A servo drives a robot's wrist through a toothed belt, and must shift 1.5 mm either way along the belt to tension it. Design what holds the motor.

Datum: the motor's nominal axis and the seat in the fork, with x toward the driven pulley. The motor hangs below the seat in a well from x -42 to +58, y ±52. Beside the well the seat reaches to y ±110, and a wall stands at x -59. The seat has M6 threads at x -33.3 and +29.7, y ±78.

The motor's face lies level with the seat: pilot 70, four 6.6 holes on a 90 circle, at 45° to x. Its screws go in from the motor's side. The pulley, 54 across, starts 14 above that face. Belt pull is about 200 N at peak, 24 above the face. Two needed yearly.

The motor must slide, yet stay square to the belt. A flat plate across the well does both: it rests on the seat on either side and carries the motor underneath.

I mill it from 6061-T6, 96 x 190 x 10. It stays 11 mm from the wall behind, and so has room for its 1.5 mm of travel. Ten millimetres also leaves 4 mm under the pulley. Belt pull tips the motor with only 200 N x 24 mm = 4.8 N m, which the plate barely feels.

A 70 bore centres the motor's pilot. The four M6 threads on the 90 circle are cut through the plate, since the motor's screws come from below.

Four slots, 6.6 wide with 3 mm between end centres, let the plate shift on the M6 screws. They run along the belt, so tensioning doesn't turn the motor out of line.

CAD program (FreeCAD, mm):

```python
"""Bend motor plate. The origin lies on the driven pulley's axis, 361.7 from the motor's nominal axis toward +x, and 182 below the seat."""

import math
import FreeCAD as App
import Part
from FreeCAD import Vector

UP = Vector(0, 0, 1)
M6, M6_CLEARANCE = 6, 6.6


def grid(xs, ys, zs):
    return [Vector(x, y, z) for x in xs for y in ys for z in zs]


def both(*values):
    return [s * v for v in values for s in (-1, 1)]


def ring(pcd, count, centre):
    """A bolt circle about Z; it starts half a step from X."""
    angles = [math.radians((180 + k * 360) / count) for k in range(count)]
    return [centre + Vector(pcd / 2 * math.cos(a), pcd / 2 * math.sin(a), 0) for a in angles]


# AC servo motor, frame 80
SERVO_PILOT = 70
SERVO_PCD = 90
# strain wave reducer, size 45
WAVE_FLANGE = 16
WAVE_HUB_Z = -52

BELT_PITCH = 5
BIG_TEETH, SMALL_TEETH = 60, 30
BEND_BELT = 950
BELT_MIDDLE, MOTOR_TO_BELT = 14, 24  # from the large pulley's face, and from the motor's
BELT_SET = 1.5


def centres(belt):
    """The distance between the two pulleys under a belt of that length."""
    free, step = belt - (BIG_TEETH + SMALL_TEETH) * BELT_PITCH / 2, (BIG_TEETH - SMALL_TEETH) * BELT_PITCH / math.pi
    return round((free + math.sqrt(free ** 2 - 2 * step ** 2)) / 4, 1)


CHEEK = 124
MOTOR_PLATE = 10
BEND_MOTOR_Z = CHEEK + WAVE_FLANGE - WAVE_HUB_Z + BELT_MIDDLE - MOTOR_TO_BELT
BEND_MOTOR_AT = Vector(-centres(BEND_BELT), 0, BEND_MOTOR_Z)
BEND_PLATE_BOLTS = grid([-395, -332], both(78), [BEND_MOTOR_Z])


def slot(point, d, height, travel=2 * BELT_SET):
    """A slot along X in place of a hole."""
    r, h = d / 2, travel / 2
    a, b = point + Vector(-h, -r, 0), point + Vector(h, -r, 0)
    c, e = point + Vector(h, r, 0), point + Vector(-h, r, 0)
    wire = Part.Wire([
        Part.LineSegment(a, b).toShape(),
        Part.Arc(b, point + Vector(h + r, 0, 0), c).toShape(),
        Part.LineSegment(c, e).toShape(),
        Part.Arc(e, point + Vector(-h - r, 0, 0), a).toShape(),
    ])
    return Part.Face(wire).extrude(UP * height)


def make_bend_motor_plate():
    plate = Part.makeBox(96, 190, MOTOR_PLATE, Vector(-410, -95, BEND_MOTOR_Z))
    corners = [e for e in plate.Edges if e.BoundBox.ZLength > MOTOR_PLATE / 2]
    plate = plate.makeFillet(6, corners)

    cuts = [Part.makeCylinder(SERVO_PILOT / 2, MOTOR_PLATE, BEND_MOTOR_AT)]
    cuts += [Part.makeCylinder(M6 / 2, MOTOR_PLATE, p) for p in ring(SERVO_PCD, 4, BEND_MOTOR_AT)]
    cuts += [slot(p, M6_CLEARANCE, MOTOR_PLATE) for p in BEND_PLATE_BOLTS]
    return plate.cut(cuts)


result = make_bend_motor_plate()
Part.show(result)
```
